- Spreads the load of a welding table's leg on bare concrete and closes the leg's lower end.
- Leg: square steel tube, 40 x 40 mm, wall 3 mm, corner radius 5 mm.
- Position: the leg's centre is 27.5 mm in from two outer faces of the table top. Nothing may stick out past those faces, where boots would catch it.
- The wider the stance, the harder the table is to tip.
- Load: 1,150 N downward. The table is sometimes dragged.
- The floor may not be drilled.
- Yearly need: 1,200.

The plate has to close the tube and give the weld a place to sit. A plain square of S235, 50 x 50 x 5 mm, does both. It is sawn from 50 mm rolled flat, so two of its edges need no cutting.

The plate stands out 5 mm all round the tube, enough land for the weld bead. It also moves the tipping edge 5 mm outward. Its own edge stays 2.5 mm inside the faces of the top, so it isn't a trip point.

The floor sees 1,150 / 2,500 = 0.46 MPa, which is little for concrete. The plate has no holes, since it can't be anchored, and it needs no top or bottom: it can be welded either way up.

The model, in OpenSCAD:

```openscad
// Foot plate.

$fn = 96;

FOOT = 50;
FOOT_T = 5;

module foot() {
    linear_extrude(FOOT_T)
        square(FOOT, center = true);
}

foot();
```
